Each of a small robot's two driving wheels runs on a slip clutch, which turns it through spring noses. Axial sizes count from the tyre's middle plane, outward positive; all in mm.
- Tyre: rubber, 9 wide, 48 outside, bore 40.6 unstretched, to be stretched about 3%. Its bore has a groove 0.7 deep, 2.4 wide at the mouth and 1 at the bottom.
- Clutch: arms from -2.8 to 2.5, lands of radius 18.25. Six noses reach radius 19.1 at 45, 75, 165, 195, 285 and 315°; tips 0.5 wide, flanks 30° to the tangent. They rest unstrained and spring inward 0.7.
- Clutch stub: 5 across, from a shoulder at 3.3 to a screw's 7 mm flange at 5.3. Its hub is 10.2 across.
- Gearbox to -6; boss to -3.3 within radius 18.5. Wheel slot 11.4 wide.
- 56 N on the tyre; 40,000 a year. Overloaded, the wheel slips but stays on.

The noses stand at multiples of 15°, so 24 equal notches fit all six at once and the wheel can settle in any of them. The notches are 0.03 mm deeper than the noses, which therefore rest without strain. Their ring has an inside radius of 18.4 mm and runs 0.15 mm clear of the clutch's lands, which carry most of the load.

The rim has a radius of 21 mm, which stretches the tyre by 3.4%. A ridge 0.7 mm high fills the tyre's groove and keeps it from walking off. Behind the notches 1.9 mm of wall remain.

A web 1.8 mm thick closes the outer side. Near the middle it steps outward, over the clutch's hub, to a 5.2 mm bore with 0.1 mm of float at each face. I mould the wheel in ABS, which slides on an acetal clutch. The tool parts at the tyre's ridge, where the line is hidden.

The part in FreeCAD (millimetres):

```python
"""Wheel."""

import math
import FreeCAD as App
import Part
from FreeCAD import Vector

DRAFT = 0.55
PLAY = 0.2  # between mouldings
WHEEL_R = 24
TYRE_WIDE = 9
TYRE_THICK = 3
BUSH_TOP = 22
TYRE_Z = 25  # the tyre's middle plane
WHEEL_CLUTCH = dict(radius=18.4, spokes=3, notches=24, nose=45, lift=0.7, thick=1.05)
FLANK = 30
NOSE_TIP = 0.5
NOSE_PLAY = 0.03
WHEEL_WEB_Z, WHEEL_SEAT_D, WHEEL_SEAT_Z = 27.7, 5, (28.3, 30.3)  # a wheel runs on its clutch's stub and lands

ORIGIN, AXIS = Vector(0, 0, 0), Vector(0, 0, 1)


def lean(height, draft=DRAFT):
    return abs(height) * math.tan(math.radians(draft))


def turned(*points):
    """A body of revolution about z through points (r, z)."""
    section = [Vector(r, 0, z) for r, z in points]
    return Part.Face(Part.makePolygon(section + section[:1])).revolve(ORIGIN, AXIS, 360)


def notched(clutch, bottom, top):
    """The inside of a clutch's ring, narrowing with draft from bottom to top."""
    radius, tip = clutch["radius"], clutch["radius"] + clutch["lift"] + NOSE_PLAY
    height, inset, pitch = top - bottom, lean(top - bottom), 360 / clutch["notches"]
    cos, sin = math.cos(math.radians(FLANK)), math.sin(math.radians(FLANK))

    # where a notch's flank meets the circle
    reach = tip * cos + NOSE_TIP / 2 * sin
    angle = FLANK - math.degrees(math.acos(reach / radius))
    x, y = math.cos(math.radians(angle)), math.sin(math.radians(angle))
    corner = Vector(radius * x, radius * y, bottom)
    flank_top = corner + Vector(-inset * cos, -inset * sin, height)
    ring_top = corner + Vector(-inset * x, -inset * y, height)

    # the notch's narrow end
    half_top = (reach - inset - (tip - inset) * cos) / sin
    a, b = Vector(tip, NOSE_TIP / 2, bottom), Vector(tip - inset, half_top, top)
    c, d = Vector(tip - inset, -half_top, top), Vector(tip, -NOSE_TIP / 2, bottom)

    end = Part.Face(Part.makePolygon([a, b, c, d, a]))
    flank = Part.Face(Part.makePolygon([a, corner, flank_top, b, a]))
    # the draft rounds the inward corner into a slender cone
    rounding = Part.LineSegment(corner, ring_top).toShape().revolve(corner, AXIS, FLANK - angle)
    land = Part.LineSegment(corner, ring_top).toShape().revolve(ORIGIN, AXIS, pitch - 2 * angle)
    notch = [end, flank, rounding, land]
    notch += [face.mirror(ORIGIN, Vector(0, 1, 0)) for face in (flank, rounding)]

    sides = [face.rotated(ORIGIN, AXIS, i * pitch) for i in range(clutch["notches"]) for face in notch]
    caps = []
    for z in (bottom, top):
        edges = [e for face in sides for e in face.Edges
                 if not e.Degenerated and all(abs(v.Z - z) < 1e-6 for v in e.Vertexes)]
        caps.append(Part.Face(Part.Wire(Part.sortEdges(edges)[0])))
    shell = Part.makeShell(sides + caps)
    shell.sewShape()
    return Part.makeSolid(shell)


RIM_R, RIDGE = WHEEL_R - TYRE_THICK, (0.7, 1.2)  # the ridge that keeps the tyre on: height, half width

z0, z1, bore, ring = TYRE_Z - TYRE_WIDE / 2, TYRE_Z + TYRE_WIDE / 2, (WHEEL_SEAT_D + PLAY) / 2, WHEEL_CLUTCH["radius"]
low, high = WHEEL_SEAT_Z[0] + PLAY / 2, WHEEL_SEAT_Z[1] - PLAY / 2
wheel = turned((bore, low + 0.3), (bore + 0.3, low), (7, low), (10, WHEEL_WEB_Z), (ring - 1, WHEEL_WEB_Z), (ring - 1, BUSH_TOP), (ring + 1, BUSH_TOP), (ring + 1.1, z0),
               (RIM_R - 0.06, z0), (RIM_R, TYRE_Z - RIDGE[1]), (RIM_R + RIDGE[0], TYRE_Z - 0.5), (RIM_R + RIDGE[0], TYRE_Z + 0.5), (RIM_R, TYRE_Z + RIDGE[1]),
               (RIM_R - 0.06, z1), (10, z1), (7, high), (bore, high))
wheel = wheel.cut(notched(WHEEL_CLUTCH, BUSH_TOP, WHEEL_WEB_Z)).removeSplitter()

result = wheel
Part.show(result)
```
